Each digit of a prosthetic hand has a small worm drive, and this shaft carries the worm and the gear that turns it. Datum: the middle of the worm, z along the shaft toward the lower bush.

- Worm: 7 mm long, bore 2.56 mm with a flat 1.03 mm from the axis.
- Upper bush: 3 mm bore, z = -8.35 to -3.55. Lower bush: 2 mm bore, z = 3.55 to 5.85.
- Bevel gear: bore 2.06 mm with a flat 0.73 mm from the axis, between z = -11.8 and -8.9, where its back needs a stop.
- The shaft goes in from the gear's end, after the worm has been laid between the bushes.
- Torque 0.15 N·m. Under a static load the worm is pushed 183 N sideways, away from its wheel, and 502 N lengthwise, toward the upper bush, at 3.15 mm radius. Its end faces pass the lengthwise push to the bush flanges.

Greased; 2,000 a year.

The order of assembly sets the shape. The shaft enters through the upper bush, then the worm, then the lower bush, so its diameters fall in that order: 2.97, 2.5 and 1.97 mm. The gear goes on last, over a 2 mm stub, and stops on the shoulder at z = -8.9. All of it is turned in one piece 17.4 mm long, with two milled flats.

The flats drive the worm and gear, and retaining compound fills the 0.03 mm of play. The torque gives 16 × 150 / (π × 2³) = 95 MPa in the round stub, and somewhat more at its flat.

The step at z = -3.5, where the worm's seat meets the upper journal, is the critical section. The sideways push and the tilt of the worm add up in the upper bush: (183 × 4.7 + 502 × 3.15) / 10.65 = 229 N. If it acts at the middle of the bush, 2.45 mm from the step, the flatted seat with its section modulus of 1.34 mm³ sees 229 × 2.45 / 1.34, roughly 420 MPa in bending. At the thin lower end the two work against each other and leave about 46 N. A load that pushes the worm the other way would put about 250 N there: 250 / 3.05 mm² = 82 MPa in shear, and roughly 400 MPa in bending. Tempered 42CrMo4 yields near 750 MPa, so the steel is needed.

The model, in FreeCAD:

```python
"""Worm shaft."""

import FreeCAD as App
import Part
from FreeCAD import Vector

RUNNING = 0.03  # play of a pin in a reamed bore
LEAD_IN = 0.3
WORM_L = 7
MITRE_BACK = 5.8
MITRE_FRONT = 2.9
SHAFT_D, SHAFT_FLAT, WORM_SEAT, WORM_FLAT, JOURNAL_D = 2, 0.7, 2.5, 1, 3
MOTOR_Z = -14.7
LIMB_END = 5.9


def spun(points):
    """Revolves an outline of (radius, distance along the axis)."""
    spots = [Vector(r, 0, h) for r, h in points]
    face = Part.Face(Part.makePolygon(spots + spots[:1]))
    return face.revolve(Vector(0, 0, 0), Vector(0, 0, 1), 360)


MITRE_SEAT, SHAFT_TOP = MOTOR_Z + MITRE_BACK, MOTOR_Z + MITRE_FRONT + 0.1

stub, journal, worm, foot, end = SHAFT_D / 2, (JOURNAL_D - RUNNING) / 2, WORM_SEAT / 2, (SHAFT_D - RUNNING) / 2, LIMB_END - 0.2
part = spun([(0, SHAFT_TOP), (stub - 0.2, SHAFT_TOP), (stub, SHAFT_TOP + 0.2), (stub, MITRE_SEAT), (journal, MITRE_SEAT), (journal, -WORM_L / 2), (worm, -WORM_L / 2),
             (worm, WORM_L / 2 - LEAD_IN), (foot, WORM_L / 2), (foot, end - 0.2), (foot - 0.2, end), (0, end)])
part = part.cut(Part.makeBox(2 - SHAFT_FLAT, 4, MITRE_SEAT - SHAFT_TOP, Vector(SHAFT_FLAT, -2, SHAFT_TOP)))
part = part.cut(Part.makeBox(2 - WORM_FLAT, 4, WORM_L, Vector(WORM_FLAT, -2, -WORM_L / 2)))

result = part
Part.show(result)
```
